The lower camera of an inspection head hangs on a cross member between two upright rails, and is focused by sliding it 50 mm up or down. This piece joins the cross member to the rails from behind; all three rear faces lie in one plane. Taking the middle of the cross member as zero, the rails' slots are at 110 mm left and right. A guide key runs in each, with two M6 threads 24 mm apart in height, starting 1 mm below the rail's face. The cross member takes M6 screws at 50 mm left and right. Rails are 40 mm wide. Two stop blocks on one rail, with faces 70 mm above and below the middle position, must end the travel. The camera weighs 25 N and sits 130 mm in front. Two a year.

The piece is a flat clamp bar: tightening its rail screws pulls the keys against the slots' lips and locks the camera. It is milled from 6061-T6 flat bar, 256 x 40 x 8 mm.

The stops set the height. With 140 mm between their faces and 100 mm of travel, the bar has to be 40 mm high. At 256 mm long it ends 2 mm inside the rails' outer edges.

Six 6.6 mm holes: four at 110 mm left and right, 12 mm above and below the middle, and two at 50 mm for the cross member.

The camera's overhang makes 25 x 130 = 3,250 N mm, or about 135 N on each row of rail screws, which is little for M6. At 8 mm thickness, an M6 x 16 screw still gets 7 mm of thread in the key.

The model, in build123d:

```python
"""Slide bar."""

from build123d import *

CLEAR = {3: 3.4, 4: 4.5, 5: 5.5, 6: 6.6, 8: 9}  # clearance holes
LADDER = 220
KEY_PITCH = 24
BAR, BAR_T, BAR_SCREWS = (256, 40), 8, 100
BAR_HOLES = [*[(a * LADDER / 2, b * KEY_PITCH / 2) for a in (-1, 1) for b in (-1, 1)], (-BAR_SCREWS / 2, 0), (BAR_SCREWS / 2, 0)]
size = (*BAR, BAR_T)
holes = BAR_HOLES

with BuildPart() as bar:
    with BuildSketch():
        RectangleRounded(*size[:2], 1.5)
    extrude(amount=size[2])
    with Locations(*holes):
        Hole(CLEAR[6] / 2)

result = bar.part
```
